Design the red ridge that runs from the cabin roof of a toy flying car to its tail. Coordinates: y to the tail from midway between the rotors, z from the floor.

- Rests on the canopy's flat at z 31.6, inside a pointed line through (0, 3.3), (±5.4, 11), (±13, 13.6), (±16, 18) and (±26, 23). Tapping screws, 1.4 x 4 mm, enter from below at (±9, 24) through 0.8 mm ears.
- A motor crossbar passes below, top at z 30.8, y 45 to 48.
- The tail ends over a silver bar whose top lies at z 28.2 at y 77.3 and falls 10 degrees to the rear.
- Charging jack: nose 3 mm across at (0, 15.2), end at z 37.4.
- Power knob: 3 mm across, top at z 39.7, slides from y 26 to 28. Its flange below, 4.6 x 10 mm with its top at z 36.3, must be kept in.
- The toy may land on its back, and the knob must not touch first.
- 100,000 a year, indoor use.

Jack and knob both have to be reached, yet be safe when the toy lands upside down. So I sink them in an oval recess, 5.4 mm wide with its floor at z = 37.4, and let the ridge rise to about 41 mm behind it. That is about 1 mm above the knob.

The recess floor is 0.8 mm thick and leaves 0.3 mm over the knob's flange. Its slot is 3.6 x 6.6 mm: narrower than the flange, which keeps the slider in, and 0.8 mm longer at each end than the knob needs, so the switch's own stops do the work. The jack's nose gets a 3.3 mm hole.

The piece is injection moulded in red PP from a polished cavity, with walls mostly 0.8 mm thick. The hollow under the ridge runs on to both ends, about 0.8 mm under the skin. If it stopped short at y = 14.8 and 76.1, the last 5 mm of the tail would be solid and up to 4.6 mm high, and the front of the ridge up to about 2.3 mm thick. Both places would show sink marks and slow the moulding. The wall is measured square to the skin, since a hollow that was only lowered by 0.8 mm would leave the steep end of the tail less than 0.5 mm thick. Two bosses with cored holes 3.6 mm deep meet the canopy at z = 31.6. Behind the crossbar the lower edge drops and then follows the silver bar's slope, about 0.2 mm above it. A 0.4 mm step forms a shoulder on each side of the ridge.

CAD program (build123d, mm):

```python
"""Fairing."""

import math
from functools import cache
from build123d import *

ROTOR_Y = 45
PROP_D = 55
WALL = 0.8
DRAFT = 1.5
GAP = 0.2  # between mouldings that nest
PILOT_D = 1.1
BOSS_D = 3.2
BASE = -4  # the cut under the lower edge starts below this
TOP = 46  # and every cut from above starts here
TAIL_EDGE = ROTOR_Y + PROP_D / 2 + 0.5  # just behind the rear propellers' blades
TAIL_Y = TAIL_EDGE + 3.1
DECK_Z = 20.4  # the cabin's solid starts 1 mm below this
FOOT_Y = 53
CABIN_ROWS = [
    (-17.6, 4, (0, 14), (6, 14), (12, 14), (17, 13.5), (20, 11), (21.5, 3)),
    (-17, 4, (0, 21), (6, 21), (12, 21), (17, 20.5), (20, 18), (21.5, 8)),
    (-16.3, 4, (0, 27.8), (6, 27.8), (12, 27.6), (17.5, 27.3), (21.2, 25), (21.8, 12)),
    (-9, 2.5, (0, 30), (6, 30), (12, 29.5), (18, 28.7), (21.5, 26), (22.2, 12)),
    (0, 1, (0, 35), (6, 34.8), (12, 33.8), (17.5, 31.8), (20.8, 27), (22.2, 12)),
    (10, 0, (0, 37), (5.5, 36.8), (11, 36), (16, 34.3), (19.3, 27.5), (21.8, 12)),
    (20, 0, (0, 37.5), (5, 37.3), (10, 36.8), (14, 35.5), (17.5, 28), (20.8, 12)),
    (30, 0, (0, 37.3), (4.5, 37.2), (9, 37), (13.2, 36.4), (15.7, 28), (19, 12)),
    (38.5, 0, (0, 37), (4, 37), (8.5, 37), (12.3, 36.8), (14.2, 28), (17, 12)),
    (39.6, 0, (0, 31), (4, 31), (7.5, 31), (11, 30), (13, 22), (15.5, 7)),
    (40.2, 0, (0, 23), (4, 23), (7.5, 23), (10.5, 22), (13, 14), (15.5, 0)),
    (40.8, 0, (0, 14), (4, 14), (7.5, 14), (10.5, 13), (13, 6), (15.5, -7)),
]
SEAM_Z = 31.6  # the fairing lies on the canopy here
SEAM = [(0, 3.3, 1), (5.4, 11, 0.8), (13, 13.6, 6), (16, 18, 3), (26, 23, 0), (26, 90, 0)]  # half
SPINE_ROWS = [(0, 2, 32.5, 29.6), (6, 4.8, 37.2, 29.6), (14, 7.5, 39, 29.6), (24, 8.8, 40.8, 29.6), (38, 8.2, 41.2, 29.6),  # y, half width, top, foot
              (58, 6.8, 37, 25.5), (73, 5.4, 34, 22.5), (80.5, 4.6, 32.6, 21.5), (81.5, 3, 26, 21.5)]
SHOULDER, SHOULDER_H = [(9.6, 13.6, 0.5), (6.8, 42, 0.5)], 0.4  # the step on each side of the ridge, half
RECESS_W, RECESS_Y, RECESS_Z = 5.4, (12, 31.3), 37.4
ARCH_Y, ARCH_Z, ARCH_FALL = 35, 32.1, 10  # the arch is the silver bar: where its underside starts, and degrees down from there
ARCH_ROWS = [(0, 77.3, 9.5, 3.6), (6.3, 77.3, 9, 3.6), (12.6, 76.3, 2.1, 3.4), (26.8, 81, 2.1, 3.4), (40.3, 78.3, 2.1, 3.4), (49.3, 68.5, 2.1, 3.4), (55.8, 50.5, 2.4, 3.4), (60.7, 37.8, 2.8, 3.1), (63.8, 32.7, 2, 1.1)]
FAIRING_SCREWS = [(9, 24), (-9, 24)]
BOARD_Z, BOARD_T = 24.2, 0.8
BOARD_TOP = BOARD_Z + BOARD_T
SWITCH_Y = 27
SLIDE_SWITCH_TRAVEL = 2  # travel from one position to the next
KNOB_D = 3
KNOB_OVERRUN = 0.8
JACK_AT = (0, 15.2)
JACK_NOSE_D = 3


def slope(degrees):
    return math.tan(math.radians(degrees))


def whole(half):
    """A closed outline from its right half, which runs from front to rear."""
    return half + [(-x, y, r) for x, y, r in half[::-1] if x]


def outline(corners, z=0, grow=0):
    """An anticlockwise polygon with round corners, moved outward by grow."""
    points, ends, edges = [Vector(x, y, z) for x, y, _ in corners], [], []
    for k, (_, _, r) in enumerate(corners):
        a, b = (points[k] - points[k - 1]).normalized(), (points[(k + 1) % len(points)] - points[k]).normalized()
        turn = math.atan2(a.cross(b).Z, a.dot(b))
        out = Vector((a + b).Y, -(a + b).X, 0).normalized()
        corner = points[k] + out * (grow / math.cos(turn / 2))
        radius = max(r + grow * math.copysign(1, turn), 0.2) if r else 0
        reach = radius * math.tan(abs(turn) / 2)
        ends.append((corner - a * reach, corner + b * reach, a))
    for k, (start, end, way) in enumerate(ends):
        edges.append(Edge.make_line(ends[k - 1][1], start))
        if corners[k][2]:
            edges.append(Edge.make_tangent_arc(start, way, end))
    return Wire(edges)


def prism(corners, z0, z1, draft=DRAFT, grow=0):
    """The outline at z0, drawn to z1; it narrows that way by the draft, and widens if the draft is negative."""
    return Solid.make_loft([outline(corners, z0, grow), outline(corners, z1, grow - abs(z1 - z0) * slope(draft))], ruled=True)


def oblong(x0, x1, y0, y1, r=0):
    return [(x0, y0, r), (x1, y0, r), (x1, y1, r), (x0, y1, r)]


def post(at, d, z0, z1, draft=1):
    """A round post or pin, d across at z0, that narrows toward z1 by the draft."""
    way = math.copysign(1, z1 - z0)
    return Solid.make_cone(d / 2, d / 2 - abs(z1 - z0) * slope(draft), abs(z1 - z0), Plane((*at, z0), z_dir=(0, 0, way)))


def slab(z0, z1, reach=150):
    return Solid.make_box(2 * reach, 2 * reach, z1 - z0, Plane((-reach, -reach, z0)))


def turned(profile):
    """A profile of (r, z) revolved about z."""
    return Solid.revolve(Face(Wire.make_polygon([(r, 0, z) for r, z in profile])), 360, Axis.Z).rotate(Axis.Z, 33)


def along_x(profile, x0, x1):
    return Solid.extrude(Face(Wire.make_polygon([(x0, y, z) for y, z in profile])), (x1 - x0, 0, 0))


def below(line, reach=90):
    """All that lies under a line of (y, z), right across."""
    return along_x([(line[0][0], BASE - 2), *line, (line[-1][0], BASE - 2)], -reach, reach)


def blend(points, t):
    """The point at t on the cubic B-spline that is drawn toward these points."""
    last = len(points) - 3
    k = min(int(t), last - 1)
    knot = lambda i: min(max(k + i, 0), last)
    p = list(points[k:k + 4])
    for r in (1, 2, 3):
        for j in range(3, r - 1, -1):
            share = (t - knot(j - 3)) / (knot(j + 1 - r) - knot(j - 3))
            p[j] = tuple(u + share * (v - u) for u, v in zip(p[j - 1], p[j]))
    return p[3]


def sculpt(net, inset=0, floor=BASE):
    """The solid between the floor and a smooth skin over the net (its right half, row by row), inset by a wall."""
    fine = lambda line: [blend(line, i / 4) for i in range(4 * len(line) - 11)]
    run = lambda line, i: line[min(i + 1, len(line) - 1)] - line[max(i - 1, 0)]
    rows = [fine([(-x, y, z) for x, y, z in row[:0:-1]] + row) for row in net]
    grid = [[Vector(p) for p in fine(column)] for column in zip(*rows)]
    grid = [[p - run([c[j] for c in grid], i).cross(run(line, j)).normalized() * inset for j, p in enumerate(line)] for i, line in enumerate(grid)]
    skin = Face.make_surface_from_array_of_points(grid, tol=0.04, min_deg=3, max_deg=3)
    return min(slab(floor, 2 * TOP).split(skin, Keep.ALL), key=lambda solid: solid.volume)


def pilot(at, z0, z1):
    """The cored hole of a tapping screw, which enters at z0 through a chamfer."""
    r, way = PILOT_D / 2, math.copysign(1, z1 - z0)
    return Pos(*at) * turned([(0, z0 - 0.2 * way), (r + 0.45, z0 - 0.2 * way), (r, z0 + 0.25 * way), (r, z1), (0, z1)])


@cache
def cabin(inset=0):
    return sculpt([[(x, y + sweep * (x / 20) ** 2, z) for x, z in points] for y, sweep, *points in CABIN_ROWS], inset, DECK_Z - 1)


def spine(inset=0):
    """The fairing's ridge, from its point on the roof to its tail over the arch."""
    sections = []
    last = len(SPINE_ROWS) - 3
    for k in range(19):
        (y, half, top, foot), before, after = (blend(SPINE_ROWS, min(max(last * k / 18 + step, 0), last)) for step in (0, -0.01, 0.01))
        run, rise = after[0] - before[0], after[2] - before[2]
        share = inset / math.hypot(run, rise)  # the crest is inset square to its slope, so that the wall holds to both ends
        y, half, top, foot = y + share * rise, half - inset, top - share * run, foot - inset
        high = top - foot
        side = [(half, 0), (0.84 * half, 0.55 * high), (0.5 * half, 0.88 * high)]
        arc = Edge.make_spline([(x, y, foot + z) for x, z in (*side, (0, high), *[(-x, z) for x, z in side[::-1]])], parameters=[0, 1.5, 2.6, 3.6, 4.6, 5.7, 7.2])
        sections.append(Wire([arc, Edge.make_line(arc @ 1, arc @ 0)]))
    return Solid.make_loft(sections)


def raised(corners, height):
    """A field of the cabin's roof that stands this much proud."""
    with BuildPart() as field:
        add(prism(corners, BOARD_TOP, RECESS_Z + 2, 0.6, 0.05))
        add(Pos(0, 0, height) * cabin(), mode=Mode.INTERSECT)
    return field.part


def slot_outline(w, y0, y1):
    return oblong(-w / 2, w / 2, y0, y1, w / 2 - 0.1)


@cache
def fairing_form():
    with BuildPart() as form:
        add(cabin())
        add(raised(whole(SHOULDER), SHOULDER_H))
        add(spine())
        add(prism(whole(SEAM), SEAM_Z - 8, TOP, DRAFT, 7 * slope(DRAFT)), mode=Mode.INTERSECT)
        add(prism(slot_outline(RECESS_W, *RECESS_Y), RECESS_Z, TOP, -6), mode=Mode.SUBTRACT)
    return form.part


def fairing_tail(y):
    """The fairing's lower edge where it lies over the arch."""
    return arch_foot(y) + ARCH_ROWS[0][3] + GAP


@cache
def fairing_room():
    reach = (SLIDE_SWITCH_TRAVEL + KNOB_D) / 2 + KNOB_OVERRUN
    with BuildPart() as room:
        add(cabin(WALL))
        add(spine(WALL))
        add(prism(slot_outline(RECESS_W, *RECESS_Y), RECESS_Z - WALL, TOP, -6, WALL), mode=Mode.SUBTRACT)
        add([post(at, BOSS_D, SEAM_Z - 0.5, TOP, -1) for at in FAIRING_SCREWS], mode=Mode.SUBTRACT)
        add(below([(-5, SEAM_Z), (FOOT_Y, SEAM_Z), (TAIL_Y - 6, fairing_tail(TAIL_Y - 6)), (95, fairing_tail(95))]))
        add([pilot(at, SEAM_Z, SEAM_Z + 3.6) for at in FAIRING_SCREWS])
        add(prism(slot_outline(KNOB_D + 0.6, SWITCH_Y - reach, SWITCH_Y + reach), RECESS_Z + 0.5, SEAM_Z - 1, -1))
        add(post(JACK_AT, JACK_NOSE_D + 0.3, RECESS_Z + 0.5, SEAM_Z - 1, -1))
    return room.part


def arch_foot(y):
    return ARCH_Z - (y - ARCH_Y) * slope(ARCH_FALL)


form = fairing_form()
room = fairing_room()

with BuildPart() as piece:
    add(form)
    add(room, mode=Mode.SUBTRACT)

result = piece.part
```
